Ten small plates in each disk drive fasten the head suspensions to the arm tips: 10,000,000 a year.

Datum: centre of the tip's hole, x outward.
- Aluminium tip, 0.7 mm thick and 4 mm wide, hole 2.2 mm. It ends at x 2.2 and thickens at x -2.2. Most tips take a plate on each face, in the same hole.
- The joint must need no screw or adhesive.
- A 0.05 mm spring beam, 3.8 mm wide, is welded on from x 2.6. Its hinge, from x 5.45 outward, must stay free; behind it the beam must be held rigid. It presses its head with 25 mN at x 11.1.
- Two piezo chips, 1.3 x 1 x 0.15 mm, centred at x 4.1, y ±0.9, swing the beam sideways by a hair. They are glued by their ends to the beam's underside, across notches 0.9 mm long in the beam.
- The platter is 0.7 mm from the tip's face.

The plate has to grip the arm firmly yet give way sideways to two tiny chips. It is stamped from 0.15 mm stainless 304, which welds to the spring beam and is soft enough to swage.

A drawn collar enters the tip's 2.2 mm hole. A ball spreads it there. The collar is stamped 2.15 mm across with a 2 mm bore; at the hole's own 2.2 mm it would have no play to enter. Once it fills the hole its bore is about 2.05 mm, so the ball must be larger than that to make it grip. The collar is 0.33 mm long, so two of them, one from each face, fit in the 0.7 mm tip.

The plate is 4 mm wide, like the tip, and runs from x -2 to 5.3. The back edge stays 0.2 mm off the arm's step.

Two notches 1.5 mm long cut it down to a spine 0.6 mm wide at x 4.1. The chips lie in them with 0.1 mm free at each end, and as one lengthens and the other shortens, the spine bends. At 0.15 mm the plate is as thick as the chips, so they take no extra height.

CAD program (CadQuery, mm):

```python
"""Mount plate, as stamped. A ball spreads its collar in the arm's tip; the piezo chips lie in its notches."""

import cadquery as cq

COLLAR_D = 2.15  # enters the tip's 2.2 hole with 0.05 of play
PLATE_T, COLLAR_H = 0.15, 0.33
PLATE = [(-2, -2), (5.3, -2), (5.3, 2), (-2, 2)]
PLATE_R = 0.3
PIEZO_X = 4.1
SPINE_W = 0.6
PLATE_NOTCH = 1.5

# cut in from both sides to a spine, which the piezo chips bend sideways
notches = (
    cq.Workplane("XY")
    .pushPoints([(PIEZO_X, -(SPINE_W + 3) / 2), (PIEZO_X, (SPINE_W + 3) / 2)])
    .rect(PLATE_NOTCH, 3)
    .extrude(PLATE_T)
    .edges("|Z")
    .fillet(0.1)
)

collar = cq.Workplane("XY").circle(COLLAR_D / 2).extrude(-COLLAR_H)

plate = (
    cq.Workplane("XY")
    .polyline(PLATE)
    .close()
    .extrude(PLATE_T)
    .edges("|Z")
    .fillet(PLATE_R)
    .cut(notches)
    .union(collar)
    .faces(">Z")
    .workplane(origin=(0, 0, 0))
    .hole(COLLAR_D - PLATE_T)
)

result = plate
```
